The transport wheels of our tile saw need a cover that keeps slurry off the axle clip. Two per machine, 6,000 a year.

The wheel is polypropylene, 110 mm in diameter. Measure from its outer face inward. A round recess starts with an 81.2 mm bore. From 2.6 mm deep it slopes outward, reaching 82.4 mm at 3.2 mm deep, and stays about that wide down to a floor at 13.5 mm. The flat ring around the recess is 86.2 mm across. The axle's end comes to 3.2 mm below the face, in the middle.

The cover goes on last, by hand, and has to survive kerbs, kicks and wet grit without dropping off. It carries no other load.

Polypropylene, injection moulded: it is tough, doesn't mind water and stretches enough to snap in.

An 84 mm disc, 3 mm thick, rests on the ring around the recess, inside its 86.2 mm edge. Behind it a thin spigot goes 7 mm into the wheel. Its bead is 82 mm across and has to pass the 81.2 mm mouth, so it gives by 0.4 mm on the radius, about 1%. The spigot tapers to 80.2 mm at its end, so it finds the hole and pushes in easily.

The bead's catching face is square, 3.1 mm under the disc, just behind the wheel's lip. The mould needs side jaws to release it.

Six pockets, 1.2 mm deep, form a star on the outside. They bring the disc down to 1.8 mm there, the same as the spigot's root.

The model, in FreeCAD:

```python
"""Wheel cap."""

import FreeCAD as App
import Part
from FreeCAD import Vector

WALL = 3
CAP_D = 84
CAP_SEAT, CAP_BEAD, CAP_LIP = CAP_D / 2 - 1.5, 0.5, 3  # the cap's square bead snaps behind the wheel's sloped lip

r, seat = CAP_D / 2, CAP_SEAT
Z = Vector(0, 0, 1)

profile = Part.Face(Part.makePolygon([
    Vector(x, 0, z) for x, z in [
        (0, 0),
        (0, WALL),
        (r - 0.1, WALL),
        (r, 0),
        (seat, 0),
        (seat, -CAP_LIP - 0.1),
        (seat + CAP_BEAD, -CAP_LIP - 0.1),
        (seat - 0.4, -7),
        (seat - 1.6, -7),
        (seat - 1.8, 0),
        (0, 0),
    ]
]))
cap = profile.revolve(Vector(), Z, 360)

# round the top rim and the inner corner under the top
corners = [Vector(r - 0.1, 0, WALL), Vector(seat - 1.8, 0, 0)]
cap = cap.makeFillet(1, [
    e for e in cap.Edges
    if e.isClosed() and any(e.Vertexes[0].Point.isEqual(c, 1e-5) for c in corners)
])

# the star of pockets
pockets = [
    Part.Face(Part.makePolygon([Vector(x, y, WALL) for x, y in points + points[:1]])).extrude(Vector(0, 0, -1.2))
    for points in [
        [(0, 2), (19, 19), (-19, 19)],
        [(14, 0), (33, -17), (40, 0), (33, 17)],
        [(-30, 24), (30, 24), (20, 40), (-20, 40)],
    ]
]
pockets += [p.rotated(Vector(), Z, 180) for p in pockets]
# the disc is turned so that its seam falls between two pockets
disc = Part.makeCylinder(r - 4, WALL).rotated(Vector(), Z, 25)
pockets = disc.common(Part.makeCompound(pockets))

result = cap.cut(pockets)
Part.show(result)
```
